- Job: the fixed abutment for the track tensioner of a tracked mower. An M12 screw passes through it, with a nut on each face.
- Datum: the screw's axis, which runs along the track beam.
- The beam is a steel channel, open downward, with 71 mm between its 4 mm walls. The underside of its top is 36 mm above the axis, and the inner bends start 32 mm above it. The walls end 28 mm below.
- Spanner windows in both walls leave a 16 mm long band of wall for this part.
- Nuts: 18 mm across flats.
- Load: up to 3 kN along the screw, with shocks from the track.
- Outdoors, in mud and wet grass.
- 1,200 a year.

The part spans 71 mm between two walls and takes 3 kN in its middle. That calls for a short beam with flat faces for the nuts, so I saw it from 40 x 12 mm flat bar in S235 and drill one 13 mm hole. It is then welded to both walls and coated with the frame.

Treated as simply supported, it sees 3,000 × 71 / 4 = 53 N m. At the hole 27 mm of width is left, with a section modulus of 27 × 12² / 6 = 648 mm³, so the stress is 82 MPa against a yield of 235.

The 12 mm thickness sits inside the 16 mm band of wall and leaves 2 mm on each side before the windows. The 40 mm height reaches 20 mm above the axis, well below the channel's inner bends, so the square ends lie flat on the walls. The hole leaves the M12 screw 1 mm of play for welding errors.

CAD program (build123d, mm):

```python
"""Bulkhead."""

from build123d import *

CLEAR = {3: 3.4, 4: 4.5, 5: 5.5, 6: 6.6, 8: 9, 10: 11, 12: 13}  # clearance holes
SPACER_L = 14
WHEEL_HUB_W, WHEEL_PLAY = 42, 1  # a wheel with its spacers enters freely, and its bolt draws the walls onto them
BEAM_IN = WHEEL_HUB_W + 2 * SPACER_L + WHEEL_PLAY
BAR_W = 40
BAR_T = 12
X, Y, Z = Vector(1, 0, 0), Vector(0, 1, 0), Vector(0, 0, 1)
CUT = Mode.SUBTRACT


def rectangle(u0, u1, v0, v1, radius=0):
    return [(u0, v0, radius), (u1, v0, radius), (u1, v1, radius), (u0, v1, radius)]


def across(axis, at):
    """The sketch plane square to an axis: its coordinates are the other two, in the order x, y, z."""
    return Plane.YZ.offset(at) if axis == X else Plane.XZ.offset(-at) if axis == Y else Plane.XY.offset(at)


def outline(plane, points):
    """A polygon through (u, v), or (u, v, radius) where the corner is rounded."""
    with BuildSketch(plane) as sketch:
        Polygon(*[p[:2] for p in points], align=None)
        for u, v, radius in (p for p in points if len(p) > 2 and p[2]):
            fillet(sketch.vertices().sort_by_distance((u, v, 0))[0], radius)
    return sketch.sketch


def prism(axis, start, end, points, mode=Mode.ADD):
    extrude(outline(across(axis, start), points), end - start, dir=axis, mode=mode)


def rounds(axis, start, end, diameter, spots=((0, 0),), mode=Mode.ADD):
    with BuildSketch(across(axis, start)) as sketch:
        with Locations(*spots):
            Circle(diameter / 2)
    extrude(sketch.sketch, end - start, dir=axis, mode=mode)


def holes(axis, start, end, diameter, spots=((0, 0),)):
    rounds(axis, start, end, diameter, spots, CUT)


with BuildPart() as bar:
    prism(Z, 0, BAR_T, rectangle(-BEAM_IN / 2, BEAM_IN / 2, -BAR_W / 2, BAR_W / 2))
    holes(Z, 0, BAR_T, CLEAR[12])

result = bar.part
```
